Two shafts in each hip drive of our robot end in the same way, and one piece should serve both. Twenty a year.

Each shaft is 8 mm with an M3 thread 7.5 mm deep in its end, and carries a ball bearing of 8 x 14 mm whose rings meet at 11 mm diameter. On the leg's spindle the shaft stops 0.6 mm inside the inner ring, and the piece has to clamp that ring. It also keeps the leg from dropping out when the robot is lifted: 14 N, say 50 with a jerk. On the fixed stud the shaft stands 0.2 mm proud, and the piece only keeps the bearing from coming off.

The stud's end lies inside a floating disc with a 12 mm bore that can shift 0.5 mm any way. Above it, turning dogs outside 4.5 mm radius come down to 4.4 mm over the shaft's end.

What both ends need is a thick washer under an M3 screw, turned from 6061 bar: 10 mm across, 3 mm thick, with a 3.2 mm bore.

The diameter has limits on both sides. It must be more than the 8 mm shaft to catch the ring, and less than 11 mm so as not to touch the outer one. At 10 mm it overlaps the inner ring by 1 mm, of which the 0.2 mm chamfer at the ring's bore leaves a 0.8 mm wide band to press on. It keeps 1 mm to the floating disc, twice the disc's shift.

On the spindle the cap bridges the 0.6 mm gap, so the screw's force goes into the ring and not the shaft. On the stud it seats on the shaft's end and leaves the 0.2 mm of float.

Its 3 mm stays 1.4 mm below the dogs at their lowest. An M3x8 screw still gets 4.4 mm of thread in the spindle. The outer edge has a 0.3 mm chamfer.

CAD program (CadQuery, mm):

```python
"""End cap."""

import cadquery as cq

CLEAR = {2: 2.2, 2.5: 2.7, 3: 3.2}
END_CAP = (CLEAR[3], 10, 3)  # on spindle and stud: bore, diameter, height


bore, d, height = END_CAP
cap = (
    cq.Workplane("XY")
    .circle(d / 2)
    .extrude(height)
    .faces(">Z")
    .edges()
    .chamfer(0.3)
    .faces(">Z")
    .workplane()
    .hole(bore)
)

result = cap
```
